A paint pump's check valve needs a seat for a 19 mm stainless ball. The seat lies in a cover bore, 32 mm across and 31 mm deep, under a ball cage that takes up 23 mm of that depth; the cage's four legs stand on the seat, outside a 19.6 mm guide bore. A manifold, screwed to the cover, closes the bore. Beyond the seat the passage is at least 24 mm wide for 4 mm. Liquid at up to 23 bar presses the ball down and must not pass round the outside either. When open, the valve carries 40 L/min of pigmented, solvent-borne paint. A fitter will change seats at the bench, and a seat put in upside down must show itself before the pump runs. Four go into each pump: 4,000 a year.

Paint and solvent call for stainless 316, and a round part in this number is turned from bar and passivated.

The body is 31.9 mm across and 8 mm high, which fills the depth that the cage leaves. A 45 degree cone rises from a 13 mm bore. The ball touches it on a 13.4 mm circle, just above the bore's edge, so 23 bar presses it down with 142 mm² x 2.3 MPa = 326 N. At 40 L/min the bore sees about 5 m/s.

A groove with a 28.8 mm root takes a 28 x 2 O-ring, squeezed 20% in the 32 mm bore.

Below the body stands a spigot, 21 mm across and 2 mm high, which drops into the passage. Upside down it meets the cage's legs, the stack stands 2 mm proud, and the joint won't close.

The seat is bare metal: simple and solvent-proof, but pigment will wear it.

CAD program (OpenSCAD, mm):

```openscad
// Valve seat.

$fn = 96;
eps = 0.01;

EDGE = 0.5;
VALVE_D = 32;
PLUG_IN_D = VALVE_D - 0.1;
SEAT_H = 8;
SEAT_BORE = 13;
SEAT_CONE = 5;
SEAT_KEY_D = 21;
SEAT_KEY_H = 2;  // upside down, this spigot meets the cage's legs and the manifold won't close
VALVE_GROOVE = [28.8, 2.7];  // root and width, for O-ring 28 x 2
VALVE_GROOVE_AT = 4.2;

module tube(outer, inner, z0, z1) {
    translate([0, 0, z0])
        difference() {
            cylinder(d = outer, h = z1 - z0);
            translate([0, 0, -eps])
                cylinder(d = inner, h = z1 - z0 + 2 * eps);
        }
}

// A groove round the outside of a turned piece, centred on z.
module groove(root, width, z) {
    tube(root + 20, root, z - width / 2, z + width / 2);
}

// a metal cone, without a soft ring in it
module seat() {
    r = PLUG_IN_D / 2;
    difference() {
        rotate_extrude()
            polygon([
                [0, -SEAT_KEY_H],
                [SEAT_KEY_D / 2, -SEAT_KEY_H],
                [SEAT_KEY_D / 2, 0],
                [r - EDGE, 0],
                [r, EDGE],
                [r, SEAT_H - EDGE],
                [r - EDGE, SEAT_H],
                [0, SEAT_H]
            ]);

        // bore and its 90 degree countersink
        rotate_extrude()
            polygon([
                [0, -SEAT_KEY_H - eps],
                [SEAT_BORE / 2, -SEAT_KEY_H - eps],
                [SEAT_BORE / 2, SEAT_H - SEAT_CONE],
                [SEAT_BORE / 2 + SEAT_CONE + eps, SEAT_H + eps],
                [0, SEAT_H + eps]
            ]);

        groove(VALVE_GROOVE[0], VALVE_GROOVE[1], VALVE_GROOVE_AT);
    }
}

seat();
```
